We need the upper half of a small hand-held button that children press to start a toy, 60,000 a year. Taking the button's underside as datum, the lower half meets it at 1.2 mm, is 18.2 mm across there, and has a ring of 15.7 mm that rises inside to 3.0 mm. A 13 mm circuit board lies loose with its top at 3.0 mm and must be held down; it carries a switch at its centre whose plunger stands at 5.5 mm, travels 0.2 mm and needs 2.6 N, and the board's edge is free on the two sides along y. Two lead cores of 0.9 mm leave side by side toward −x over an anvil 2.1 mm wide and 3.2 mm high, and must be gripped.

A press has to travel only 0.25 mm, so a loose cap would add a piece for nothing. I cut a tongue free in the roof and let it bend. In ABS, moulded, the slit is just a rib of the mould.

The slit is 0.8 mm wide and runs round the centre and out to x = 6.2 mm, where it ends round, which leaves a root 4.6 mm wide at x = 5.8 mm. With the roof 1.05 mm thick, the bend strains it by a little over 1 % and takes about 4 N besides the switch's 2.6 N. A pad 5.8 mm across with a raised power symbol shows where to press. Underneath, a pip stops 0.05 mm above the plunger, so the switch isn't held down.

Two pegs reach down to the board at y = ±5.5 mm and hold it. The lead's notch has its roof at 3.9 mm, 0.7 mm above the anvil, and so squeezes the 0.9 mm cores. The skirt fits over the ring and is glued.

The model, in CadQuery:

```python
"""Button top. The lead leaves toward -x; the tongue's root lies toward +x."""

import math
import cadquery as cq

DRAFT, RIB_DRAFT = 1.0, 0.6
WIRE_D = 0.9
BUTTON_D = 18
BUTTON_H = 7
BUTTON_WALL = 1.2
SLIT_R, SLIT_W, TONGUE_HALF, TONGUE_X, PAD_D, PAD_H = 3.8, 0.8, 2.7, 5.8, 5.8, 0.4
BUTTON_BOARD_Z = 2.2
BUTTON_BOARD_T = 0.8
BUTTON_ROOF, LEAD_Z, LEAD_GRIP = 1.05, 3.55, 0.7  # a roof thin enough for the tongue to bend, and the gap that squeezes the lead
TACT_H = 2.5
PIP_GAP = 0.05


def slope(angle):
    return math.tan(math.radians(angle))


def boss(d, z0, z1, at=(0, 0), draft=RIB_DRAFT):
    """A round boss or hole: d across at z0, narrowing toward z1."""
    h = abs(z1 - z0)
    cone = cq.Solid.makeCone(d / 2, d / 2 - h * slope(draft), h, cq.Vector(*at, z0), cq.Vector(0, 0, z1 - z0))
    return cq.Workplane(obj=cone)


def tongue_slit():
    r_out, half_out = SLIT_R + SLIT_W / 2, TONGUE_HALF + SLIT_W / 2
    r_in, half_in = SLIT_R - SLIT_W / 2, TONGUE_HALF - SLIT_W / 2
    x_out = math.sqrt(r_out**2 - half_out**2)
    x_in = math.sqrt(r_in**2 - half_in**2)
    tip = TONGUE_X + SLIT_W / 2
    return (
        cq.Workplane("XY", origin=(0, 0, roof))
        .moveTo(x_out, half_out)
        .threePointArc((-r_out, 0), (x_out, -half_out))
        .lineTo(TONGUE_X, -half_out)
        .threePointArc((tip, -TONGUE_HALF), (TONGUE_X, -half_in))
        .lineTo(x_in, -half_in)
        .threePointArc((-r_in, 0), (x_in, half_in))
        .lineTo(TONGUE_X, half_in)
        .threePointArc((tip, TONGUE_HALF), (TONGUE_X, half_out))
        .close()
        .extrude(BUTTON_ROOF)
    )


def lead_notch():
    return (
        cq.Workplane("XY", origin=(-BUTTON_D * 5 / 8, 0, BUTTON_WALL))
        .rect(BUTTON_D * 3 / 4, 2 * (WIRE_D + 0.3))
        .extrude(LEAD_Z + LEAD_GRIP / 2 - BUTTON_WALL, taper=DRAFT)
    )


def power_symbol():
    top = cq.Workplane("XY", origin=(0, 0, BUTTON_H + PAD_H))
    ring = top.circle(2.2).circle(1.6).extrude(0.2)
    gap = top.box(3, 1.8, 0.2, centered=(False, True, False))
    bar = top.center(1.3, 0).slot2D(2.4, 0.6).extrude(0.2)
    return ring.cut(gap).union(bar)


roof, board_top = BUTTON_H - BUTTON_ROOF, BUTTON_BOARD_Z + BUTTON_BOARD_T

result = (
    boss(BUTTON_D + 0.2, BUTTON_WALL, BUTTON_H, draft=DRAFT)
    .faces(">Z")
    .edges()
    .fillet(0.4)
    .cut(boss(BUTTON_D + 0.2 - 2 * BUTTON_WALL, BUTTON_WALL, roof, draft=DRAFT))
    .union(boss(PAD_D, BUTTON_H, BUTTON_H + PAD_H, draft=30))
    .union(power_symbol())  # power symbol on the pad
    .union(boss(2, roof, board_top + TACT_H + PIP_GAP))  # pip over the switch
)
for y in (-5.5, 5.5):  # pegs that hold the board down
    result = result.union(boss(1.4, roof, board_top, (0, y)))
result = result.cut(tongue_slit()).cut(lead_notch())
```
